- Job: keep one printed paper strip, 58 mm wide and about 230 mm long, coiled inside and readable from outside.
- One a year; it lies on a kitchen worktop and is wiped.
- Datum: middle of the tube's axis.
- Caps close both ends. Each has a 40.4 mm socket whose floor lies 48 mm from the middle, and inside it a 35.9 mm spigot that reaches in to 41 mm.
- Each cap has a key on its floor, 4.4 mm wide and 2.7 mm high, its free corners rounded to R1.7. Both keys lie on one line along the tube.
- A paper inlet is bonded in on the same line. Its neck is 13.1 mm round the tube and 64.6 mm along it, corners R2, and sits 1.25 mm to one side of the line.
- One cap is bonded on. The other pulls off and carries a soft seal, 43.2 mm from the middle, that needs a round, smooth bore of 36.4 mm.
- Load: hand grip only.

The print must be read through the wall, so the tube is clear acrylic, cut from stock tube of 40 mm outside and 36 mm bore. A 230 mm strip makes about two turns in it.

It is sawn and faced to 96 mm, so both ends meet the caps' floors. Stock bores are too uneven for seal and spigots. Both ends are therefore bored to 36.4 mm over the last 8 mm, which leaves a 1.8 mm wall. A 0.6 mm lead-in keeps the end's edge from cutting the seal.

The inlet's slot is 13.5 by 65 mm, 0.2 mm clear of the neck all round. Its R2 corners suit a milling cutter and don't start cracks as sharp ones would.

A notch 5 mm wide and 3 mm deep in each end takes the cap's key. Slot and notches lie on one side, so they are milled in one clamping and stay in line. Between slot and notch 12.5 mm of wall remains, 12.2 mm at the bore.

The seal slides across one notch whenever its cap goes on or off. Free, it stands 0.15 mm proud of the bore, and sharp edges there can nick it. Both notches are therefore bevelled at 45 degrees where they meet the bore: 0.3 mm wide at the foot and up to 0.6 mm at the sides, where the bore curves away. A scraper cuts the bevel through the open end after milling. The bore stays whole up to 44.7 mm from the middle, so the seal at 43.2 mm rests clear of it.

CAD program (build123d, mm):

```python
"""Recipe tube."""

from build123d import *

TUBE_D = 40
TUBE_WALL = 2
TUBE_LONG = 96
END_Y = 40
TUBE_SLOT = (65, 13.5)
TUBE_SLOT_R = 2
TUBE_SLOT_Y = 1.25
TUBE_SEAT = 36.4
TUBE_LEAD = 0.6
NOTCH_W, NOTCH_DEEP = 5, 3  # in each end of the tube, for the caps' keys
BREAK = 0.3  # least bevel of the notches at the bore, where the seal slides over them
CUT = Mode.SUBTRACT


def both(half):
    return -half, half


def rod(d, z0, z1, mode=Mode.ADD):
    with Locations((0, 0, (z0 + z1) / 2)):
        Cylinder(d / 2, abs(z1 - z0), mode=mode)


def along(sketch, x0, x1, mode=Mode.ADD):
    """Extrudes a front view from x0 to x1."""
    extrude(Plane.YZ.offset(x0) * sketch, amount=abs(x1 - x0), dir=(x1 - x0, 0, 0), mode=mode)


def turned(*points, mode=Mode.ADD):
    """Revolves a half section (radius, z) about z."""
    revolve(Plane.XZ * outline(*points), Axis.Z, mode=mode)


def outline(*points):
    with BuildSketch() as sketch:
        with BuildLine():
            Polyline(*points, close=True)
        make_face()
    return sketch.sketch


def pad(w, h, r, at=(0, 0)):
    with BuildSketch() as sketch:
        with Locations(at):
            RectangleRounded(w, h, r)
    return sketch.sketch


end = TUBE_LONG / 2
with BuildPart() as tube:
    rod(TUBE_D, *both(end))
    rod(TUBE_D - 2 * TUBE_WALL, *both(end), CUT)
    along(pad(TUBE_SLOT[1], TUBE_SLOT[0], TUBE_SLOT_R, (TUBE_SLOT_Y, 0)), 0, TUBE_D, CUT)
    for s in (1, -1):  # seat with its lead-in, and the notch for the cap's key
        r = TUBE_SEAT / 2
        turned((0, s * END_Y), (r, s * END_Y), (r, s * (end - TUBE_LEAD)), (r + TUBE_LEAD, s * end), (0, s * end), mode=CUT)
        loft([Plane.YZ.offset(x) * pad(NOTCH_W + 2 * flare, 2 * (NOTCH_DEEP + flare), TUBE_SLOT_R + flare, (0, s * end))
              for x, flare in ((r - BREAK, 2 * BREAK), (r + BREAK, 0), (TUBE_D, 0))], ruled=True, mode=CUT)

result = tube.part
```
